Outer segment of a prosthetic finger, hinged to the segment behind it and pulled closed by a cord. Datum: hinge pin's axis; x to the fingertip, y along the pin, z to the back.

- Segment behind: tongue 6.8 wide, 5.3 radius, in a hollow of 8 mm radius; its back ends in a shoulder at x −6.3.
- Pin: Ø5.5, from y −6.8 to 7.5. Its head, 5 high at the pin, lies at y 5.5 to 7.5 and keys it. From the head a leg 1.7 × 2.2 runs beside the pin at x 11.5 to 13.2, z 0.3 to 2.5, and hooks toward it at y −5.
- Bend: 0 to 90°, stopping at straight.
- Cord: Ø0.8, arriving at z −5.8, up to 144 N; it ends here and must be replaceable.
- Opening band: spans 14 mm, centred at x 2.6, z 5.9; the other post ends at x 5.4.
- A soft silicone sleeve, bore Ø15.1, covers everything beyond x 10 and must not creep off.
- Push: 25 N backward or sideways at x 40.
- Reach: at most 60 mm.
- 1,050 a year.

I print this in PLA, lying back up on supports. The layers run along the digit, so a push on the tip does not pull them apart.

The rear is a fork with a 7.3 mm slot and cheeks of about 4.4 mm. Its nose has a 7 mm radius, 1 mm clear of the hollow behind. The top of the fork forms a shoulder that meets the other segment at straight.

Beyond the fork the body is round, Ø15.8, so the sleeve is stretched by 4 to 5 %. A ring 0.3 mm high keeps it from creeping off. The finger curls by 26°, which turns its pad toward the object. It reaches about 51 mm bare.

The cord enters through a bell mouth of 4 mm radius and is tied round a 3.6 mm bar in an open pocket. The sleeve hides the pocket and the pin's catch, and peeling it back gives access to both.

CAD program (build123d, mm):

```python
"""Long tip."""

import math
from functools import cache
from build123d import *

PLAY, SLIP = 0.4, 0.15
FINGER_W = 16
TIPS = {"long": (26, 19.5), "short": (23, 17), "thumb": (18, 9)}  # straight run, and run beyond the bend
TIP_CURL, TIP_BEND_R, TIP_R, TIP_Z, TIP_TAPER = 26, 18, 7.9, -0.3, 0.025
SLEEVE_X = 10
SLEEVE_BARB = (0.3, 1.2)  # height and length of the ring that keeps a sleeve on
NOSE_R, BELLY, FORK_TOP, FORK_CORNER_R = 7, 8, 7.3, 5.5
MIDDLE_SHOULDER = -6.3
TONGUE_R = 5.3
SLOT_W = 7.3
CORD_HOLE = 2
CORD_Z = -5.8
CORD_RELIEF_Z = -3.5
CORD_AHEAD = NOSE_R + PLAY
MOUTH_R, MOUTH_ANGLE = 4, 52  # the cord's bell mouth
KNOT_X, KNOT_Z, KNOT_POCKET, KNOT_BAR_D = 17.5, -5, (9, 4.6, 8), 3.6
POST_SPAN, POST_W, POST_HOOK, POST_FLARE, POST_TOP, TRENCH, BAND_T = 14, 4.4, 0.6, 1.5, 1.6, 1.9, 1
MIDDLE_BAND = Pos(2.6, 0, 5.9)
MIDDLE_SEAM = 5.4
PIN_HOLE = 5.8
PIN_D = 5.5
PIN_FLATS = 5
LATCH_PIN_REACH = 13.2
LEG_T = 1.7
LEG_H = 2.2
LEG_BARB = 0.7
JOINT_PIN = (5.5, -6.8, -5, 1)
LOW, HIGH = (Align.CENTER, Align.CENTER, Align.MIN), (Align.CENTER, Align.CENTER, Align.MAX)


def polar(radius, angle):
    return radius * math.cos(math.radians(angle)), radius * math.sin(math.radians(angle))


def cord_mouth(x, inward):
    """The bell mouth off which a bent digit's cord runs at a tangent; inward is the way along x into the hole."""
    throat = CORD_HOLE / 2 - 0.1
    rise, length = polar(MOUTH_R, MOUTH_ANGLE)
    with BuildPart() as mouth:
        with BuildSketch(Plane((x, 0, CORD_Z))):
            with BuildLine():
                bell = TangentArc((inward * length, throat), (0, throat + MOUTH_R - rise), tangent=(-inward, 0))
                Polyline(bell @ 1, (0, 0), (inward * length, 0), bell @ 0)
            make_face()
        revolve(axis=Axis((0, 0, CORD_Z), (1, 0, 0)))
    return mouth.part


def latch_head(side, grown=0):
    """The head of a latch pin, seen along the pin: it keys the pin and carries the leg."""
    top = PIN_FLATS / 2 + grown
    with BuildSketch() as sketch:
        corners = [(0, top), (0, -top), (PIN_D / 2 + 1, -top), (LATCH_PIN_REACH + grown, top - LEG_H - 2 * grown), (LATCH_PIN_REACH + grown, top)]
        Polygon(*[(side * x, z) for x, z in corners[::side]], align=None)
    return sketch.sketch


def latch_bore(head, end, catch, side, through):
    """A latch pin's hole along y, open at y = through: the seat for its head, and a channel in which the leg gives, as far as the catch."""
    with BuildPart() as bore:
        with BuildSketch(Plane.XZ.offset(-through)):
            Circle(PIN_HOLE / 2)
        extrude(amount=through - head - 5)
        extrude(Plane.XZ.offset(-head) * latch_head(side, SLIP), 5, dir=(0, 1, 0))
        with BuildSketch(Plane.YZ):  # the seat's roof slopes, so that it prints without support
            with Locations((head + 2 * SLIP, PIN_FLATS / 2 + SLIP)):
                Polygon((0, 0), (0, -1), (4, -1), (4, 4), align=None)
        extrude(amount=side * (LATCH_PIN_REACH + LEG_BARB + SLIP))
        with Locations((side * (LATCH_PIN_REACH + (LEG_BARB - LEG_T) / 2), head + 5, (PIN_FLATS - LEG_H) / 2)):
            Box(LEG_T + LEG_BARB + 2 * SLIP, head + 5 - catch, LEG_H + 2 * SLIP, align=(Align.CENTER, Align.MAX, Align.CENTER))
    return bore.part


def barb_room(pin, length, depth):
    """Beyond a latch pin's catch, where a blade reaches its barb."""
    *_, catch, side = pin
    with BuildPart() as room:
        with Locations((side * (LATCH_PIN_REACH - LEG_T / 2 - SLIP), catch, PIN_FLATS / 2 + SLIP)):
            Box(LEG_T + 2 * LEG_BARB + 4 * SLIP, length, depth, align=(Align.CENTER, Align.MAX, Align.MAX))
    return room.part


@cache
def band_posts(flare=0):
    """Both posts of a joint as one island, hooked at each end; the joint's seam parts it."""
    with BuildPart() as posts:
        for z, hook in ((-4, 0), (BAND_T / 2, 0), (BAND_T / 2 + POST_HOOK, POST_HOOK), (POST_TOP, POST_HOOK)):
            with BuildSketch(Plane.XY.offset(z)):
                SlotOverall(POST_SPAN + 2 * hook, POST_W + flare * hook)
        loft(ruled=True)
    return posts.part


@cache
def band_trench():
    with BuildPart() as trench:
        with BuildSketch(Plane.XY.offset(-BAND_T / 2)) as plan:
            Rectangle(POST_SPAN + 2 * TRENCH, SLOT_W)
            fillet(plan.vertices().group_by(Axis.X)[-1], SLOT_W / 2 - 0.4)
        extrude(amount=12)
    return trench.part


def tip_body(size, radius):
    """The curled, round-ended part of a digit beyond the fork."""
    straight, beyond = TIPS[size]
    lead = TIP_BEND_R * math.tan(math.radians(TIP_CURL / 2))
    end_radius = radius - TIP_TAPER * (beyond - lead)
    with BuildPart() as body:
        with BuildSketch(Plane((SLEEVE_X, 0, TIP_Z), x_dir=(0, 0, -1), z_dir=(1, 0, 0))):
            Circle(radius)
        extrude(amount=straight - lead - SLEEVE_X)
        revolve(body.faces().sort_by(Axis.X)[-1], Axis((straight - lead, 0, TIP_Z - TIP_BEND_R), (0, 1, 0)), TIP_CURL)
        with Locations(Pos(straight, 0, TIP_Z) * Rot(0, 90 + TIP_CURL, 0) * Pos(0, 0, beyond)):
            Cone(radius, end_radius, beyond - lead, align=HIGH)
            Sphere(end_radius, 0, 90, align=LOW)
    return body.part


size = "long"

with BuildPart() as part:
    with BuildSketch(Plane.YZ.offset(-NOSE_R - 1)):  # the fork
        with Locations((0, (FORK_TOP - BELLY) / 2)):
            RectangleRounded(FINGER_W + 0.2, FORK_TOP + BELLY, FORK_CORNER_R)
    extrude(amount=SLEEVE_X + NOSE_R + 1)
    heel = (MIDDLE_SHOULDER, math.sqrt(NOSE_R ** 2 - MIDDLE_SHOULDER ** 2))
    with BuildSketch(Plane.XZ):  # its round nose, and the shoulder that stops it at straight
        with BuildLine():
            ThreePointArc(heel, (-NOSE_R, 0), (0, -NOSE_R))
            Polyline((0, -NOSE_R), (15, -10), (15, 12), (MIDDLE_SHOULDER, 12), heel)
        make_face()
    extrude(amount=FINGER_W, both=True, mode=Mode.INTERSECT)
    add(tip_body(size, TIP_R))
    with Locations((SLEEVE_X + 0.6, 0, TIP_Z)):
        Cone(TIP_R + SLEEVE_BARB[0], TIP_R - 0.05, SLEEVE_BARB[1], rotation=(0, 90, 0), align=LOW)
    add(MIDDLE_BAND * band_trench(), mode=Mode.SUBTRACT)
    with BuildSketch(Plane.XZ):
        Polygon((-12, -12), (CORD_AHEAD, -12), (CORD_AHEAD, CORD_RELIEF_Z), (TONGUE_R + PLAY, -1), (TONGUE_R + PLAY, 12), (-12, 12), align=None)
    extrude(amount=SLOT_W / 2, both=True, mode=Mode.SUBTRACT)
    add((MIDDLE_BAND * band_posts(POST_FLARE)).split(Plane.YZ.offset(MIDDLE_SEAM), Keep.TOP))
    Cylinder(TONGUE_R + PLAY - 0.05, SLOT_W, rotation=(90, 0, 0), mode=Mode.SUBTRACT)
    add(latch_bore(*JOINT_PIN, -FINGER_W), mode=Mode.SUBTRACT)
    add(barb_room(JOINT_PIN, 5, LEG_H + 2 * SLIP), mode=Mode.SUBTRACT)  # under the sleeve
    with Locations((KNOT_X, 0, CORD_Z)):  # the cord is tied round a bar under the sleeve
        Cylinder(CORD_HOLE / 2, KNOT_X - TONGUE_R, rotation=(0, -90, 0), align=LOW, mode=Mode.SUBTRACT)
    add(cord_mouth(CORD_AHEAD, 1), mode=Mode.SUBTRACT)
    with Locations((KNOT_X, 0, KNOT_Z)):
        with Locations((0, 0, KNOT_POCKET[2] / 2)):
            Box(*KNOT_POCKET[:2], 2 * KNOT_POCKET[2], align=HIGH, mode=Mode.SUBTRACT)
        Cylinder(KNOT_BAR_D / 2, KNOT_POCKET[1], rotation=(90, 0, 0))

result = part.part
```
